- Soft cushion between a headphone earpiece and the ear. Sound must reach the ear through it. 480 a year.
- Datum: centre of the lid's front face; distances are behind it unless stated.
- Lid: 60.2 mm across, 2 mm thick, with three catches 18 mm wide that reach a radius of 32 mm (at 90°, 210° and 330°).
- In front of the lid: three screw heads, 4.2 mm across and 1.8 mm high, at radius 26.5.
- Cup behind the lid: 60.3 mm across, nearly straight-sided for 12 mm.
- A fork's arm ends sweep to 9.2 mm behind the datum, just outside the cup.
- Room: 80 mm across.
- Force: 1.5 to 4.5 N on the ear for hours; up to 6 N briefly.
- Sweat and skin grease. The user changes it without tools.

Sound has to pass through the cushion, so it is open-cell foam, and it is moulded because the front is dished and the back has a pocket.

It is 72 mm across and 19 mm thick overall. The dish narrows from 62 to 34 mm and is 6 mm deep, so the ear lies in it and the load spreads to the rim. That leaves 3.8 mm of foam over the lid, which keeps the ear off it. The outer edges and the lip are rounded.

The pocket has a bore of 59.6 mm, a little under the cup, so the foam grips by stretching. Slots for the three catches keep it from creeping off, yet a pull frees it. Its wall is 6.2 mm and ends 9.2 mm behind the lid's front, where the fork's ends begin.

A ring-shaped recess, 5 mm wide and 2 mm deep, clears the screw heads. Being round, it needs no lining up with them.

The part in CadQuery (millimetres):

```python
"""Pad. The front face of the lid (here the baffle, its catches the hooks) is at z = -13, and the ear is toward -z."""

import math

import cadquery as cq

CUP_RIM = -11  # inside the pad
SCREW_R = 26.5
SCREW_ANGLE = 90
PAD_D, PAD_BACK, PAD_T, PAD_R = 72, -3.8, 19, 2
DISH_D, DISH_FLOOR_D, DISH_DEEP = 62, 34, 6  # sound passes through the open-cell floor
PAD_BORE = 59.6  # stretched over the cup and caught on the baffle's three hooks, so it pulls off
RECESS_W, RECESS_DEEP = 5, 2  # room in the pad for the screws' heads
BAFFLE_T = 2
HOOK_R, HOOK_W = 32, 18  # for the pad
BAFFLE_Z = CUP_RIM - BAFFLE_T


def hooks():
    disc = cq.Workplane("XY", origin=(0, 0, BAFFLE_Z)).circle(HOOK_R).extrude(BAFFLE_T)
    return (
        cq.Workplane("XY", origin=(0, 0, BAFFLE_Z))
        .polarArray(SCREW_R, SCREW_ANGLE, 360, 3)
        .rect(HOOK_W, HOOK_W)
        .extrude(BAFFLE_T)
        .intersect(disc)
        .edges("|Z")
        .fillet(1)
    )


front, bore, ears = PAD_BACK - PAD_T, PAD_BORE / 2, hooks()
lip, floor = (DISH_D / 2, front), (DISH_FLOOR_D / 2, front + DISH_DEEP)

# the dish's arc leaves the floor level and is rounded into the front at the lip
lip_r = 2 * PAD_R
dish_r = ((lip[0] - floor[0]) ** 2 + DISH_DEEP**2) / (2 * DISH_DEEP)
dish_z = floor[1] - dish_r
rise = front + lip_r - dish_z
run = math.sqrt((dish_r + lip_r) ** 2 - rise**2)
share = dish_r / (dish_r + lip_r)
lip_end = (floor[0] + run * share, dish_z + rise * share)

pad = (
    cq.Workplane("XZ")
    .moveTo(0, BAFFLE_Z)
    # recess for the screws' heads
    .lineTo(SCREW_R - RECESS_W / 2, BAFFLE_Z)
    .lineTo(SCREW_R - RECESS_W / 2, BAFFLE_Z - RECESS_DEEP + 1)
    .tangentArcPoint((1, -1))
    .lineTo(SCREW_R + RECESS_W / 2 - 1, BAFFLE_Z - RECESS_DEEP)
    .tangentArcPoint((1, 1))
    .lineTo(SCREW_R + RECESS_W / 2, BAFFLE_Z)
    # bore and outside
    .lineTo(bore, BAFFLE_Z)
    .lineTo(bore, PAD_BACK)
    .lineTo(PAD_D / 2 - PAD_R, PAD_BACK)
    .tangentArcPoint((PAD_R, -PAD_R))
    .lineTo(PAD_D / 2, front + PAD_R)
    .tangentArcPoint((-PAD_R, -PAD_R))
    # lip and dish
    .lineTo(floor[0] + run, front)
    .tangentArcPoint(lip_end, relative=False)
    .tangentArcPoint(floor, relative=False)
    .lineTo(0, floor[1])
    .close()
    .revolve(360, (0, 0, 0), (0, 1, 0))
    .cut(ears)
)

result = pad
```
